The lower half of a microscope's condenser holds an iris and a slider in the light path. Measure heights from its joint with the upper half, and places from the optical axis.

- Upper half: 63 mm across, with an internal thread 52 x 0.5 up to +3.6 mm, then a relief of 52.4 mm up to a shoulder at +4.6 mm.
- Iris: 45.9 mm across, from -3 to +4.6 mm, clamped between the halves. Its lever, 4 mm wide, lies at -1.2 to -0.4 mm and swings from 40 degrees left to 30 degrees right of the front. It must be stopped at both ends; students force it with 0.1 N m.
- Slider: 35.8 mm wide, from -9 to -4.6 mm, with a 27 mm opening. It is drawn out to the left and must click into place by a notch in the middle of its rear edge.

The lifting carrier stands 36 mm behind the axis. Ethanol and spilt water reach the part. Make 3,000 a year.

Iris, thread and joint must share one axis, so the base is turned from aluminium tube. The notch and the slot are then milled, and the part is anodised.

The iris drops into a 46 mm bore and rests on the step to the 42 mm bore below. A flange of 63 mm meets the upper half.

The lever needs a gap of 80 degrees: 70 for its swing and 5 at each end for half its width. The ends of the gap are its stops and take at most 100 / 23 = 4.3 N. The gap is open at the top, so that the iris can be laid in with its lever. It interrupts the thread, but 280 degrees of thread remain.

The slider's slot, 36.2 x 4.6 mm, runs straight through from left to right, with 0.2 mm of play above and on each side. Behind it the tube's wall is 7 mm thick. That gives ten turns of M4 thread to a spring plunger, whose ball drops into the slider's notch.

The part in build123d (millimetres):

```python
"""Condenser base. z = 0 is its underside, 18.5 mm below the joint with the upper half; x runs to the back, y to the left."""

from math import asin, cos, degrees, radians, sin
from typing import NamedTuple
from build123d import *

FRONT = (-1, 0, 0)
COARSE = {2: 0.4, 2.5: 0.45, 3: 0.5, 4: 0.7, 5: 0.8, 6: 1}  # ISO metric pitches
BREAK = 0.3


class Turned(NamedTuple):
    """Outside and inside as (diameter, z) from the bottom up; threads as (diameter, pitch, from, to)."""
    outside: list
    inside: list = []
    male: list = []
    female: list = []


class Drilled(NamedTuple):
    """A hole. With a pitch it is tapped; sink is the diameter of a 90 degree countersink."""
    at: tuple
    along: tuple
    d: float
    depth: float
    pitch: float = 0
    blind: bool = False
    sink: float = 0
    ream: bool = False


def steps(z, *lengths):
    """Corner points from (diameter, up to z) cylinders and (diameter, diameter, up to z) cones."""
    points = []
    for *d, end in lengths:
        points += [p for p in ((d[0], z), (d[-1], end)) if p not in points[-1:]]
        z = end
    return points


def polar(r, angle):
    return r * cos(radians(angle)), r * sin(radians(angle))


def outline(points):
    """A face through corners (u, v) or (u, v, radius)."""
    face = Face(Wire.make_polygon([p[:2] for p in points]))
    for u, v, *radius in points:
        if radius:
            face = face.fillet_2d(radius[0], [face.vertices().sort_by_distance((u, v, 0))[0]])
    return face if face.normal_at().Z > 0 else -face


def prism(points, axis, a, b):
    """An outline in the two other axes, extruded from a to b along "x", "y" or "z"."""
    plane = {"x": Plane.YZ.offset(a), "y": Plane.XZ.offset(-b), "z": Plane.XY.offset(a)}[axis]
    return Solid.extrude(plane * outline(points), plane.z_dir * (b - a))


def section(part):
    """The closed (diameter, z) section of a turned piece, with its edges broken."""
    inside = part.inside or [(0, part.outside[0][1]), (0, part.outside[-1][1])]
    ring = [Vector(d / 2, z) for d, z in part.outside + inside[::-1]]
    points = []
    for k, (a, p, b) in enumerate(zip(ring[-1:] + ring, ring, ring[1:] + ring[:1])):
        square = (p - a).normalized().cross((b - p).normalized()).Z > 0.99
        roomy = min((p - a).length, (b - p).length) > 2.5 * BREAK and p.X > (0 if k < len(part.outside) else 5.2)
        points += [p + (q - p).normalized() * BREAK for q in (a, b)] if square and roomy else [p]
    return [(round(2 * p.X, 3), round(p.Y, 3)) for p in points]


def spun(points):
    """A solid of revolution about z from a closed (diameter, z) section."""
    return Solid.revolve(Plane.XZ * outline([(d / 2, *rest) for d, *rest in points]), 360, Axis.Z)


def make_turned(part):
    with BuildPart() as piece:
        with BuildSketch(Plane.XZ):
            add(outline([(d / 2, z) for d, z in section(part)]))
        revolve(axis=Axis.Z)
    return piece.part


def cut(*tools):
    add(list(tools), mode=Mode.SUBTRACT)


def drill(holes):
    """Cuts holes in the piece that is being built; blind ones end in the drill's point."""
    tools = []
    for h in holes:
        core, deep = h.d - h.pitch, h.depth + 2 * h.pitch
        mouth = [(h.sink, -1), (h.sink, 0), (h.d, (h.sink - h.d) / 2)] if h.sink else [(h.d, -1)]
        end = [(core, h.depth), (core, deep)] * bool(h.pitch) + [(0, deep + 0.3 * core)] if h.blind else [(0, h.depth)]
        tools.append(Plane(h.at, z_dir=h.along).location * spun([(0, -1), *mouth, (h.d, h.depth), *end]))
    if tools:
        cut(*tools)


IRIS_Z = 15.5
SLIDER_Z = 9.5
SLIDER = (58, 35.8, 4.4)
IRIS_ANGLE = 140
IRIS_RANGE = 70
CONDENSER_BASE = Turned(steps(0, (56, IRIS_Z), (63, 18.5), (51.3, 19.4), (52, 22.7)), steps(0, (42, IRIS_Z), (46, 22.7)), [(52, 0.5, 19.4, 22.7)])
SLIDER_PLUNGER = Drilled((28, 0, SLIDER_Z + SLIDER[2] / 2), FRONT, 4, 7, COARSE[4])  # its ball centres the slider in a notch
LEVER_Z, LEVER_W = 17.2, 4
LEVER_GAP = degrees(asin(LEVER_W / 46))
IRIS_NOTCH = [polar(r, IRIS_ANGLE + a) for r, a in ((0, 0), (45, -LEVER_GAP), (45, IRIS_RANGE / 2), (45, IRIS_RANGE + LEVER_GAP))]


def slider_section(play=0.0):
    x, z = SLIDER[1] / 2 + play, SLIDER_Z + SLIDER[2] + play
    return [(-x, SLIDER_Z, 2.1), (x, SLIDER_Z, 2.1), (x, z, 2.1), (-x, z, 2.1)]


with BuildPart() as base:
    add(make_turned(CONDENSER_BASE))
    cut(prism(IRIS_NOTCH, "z", LEVER_Z, 25))
    cut(prism(slider_section(0.2), "y", -30, 30))
    drill([SLIDER_PLUNGER])

result = base.part
```
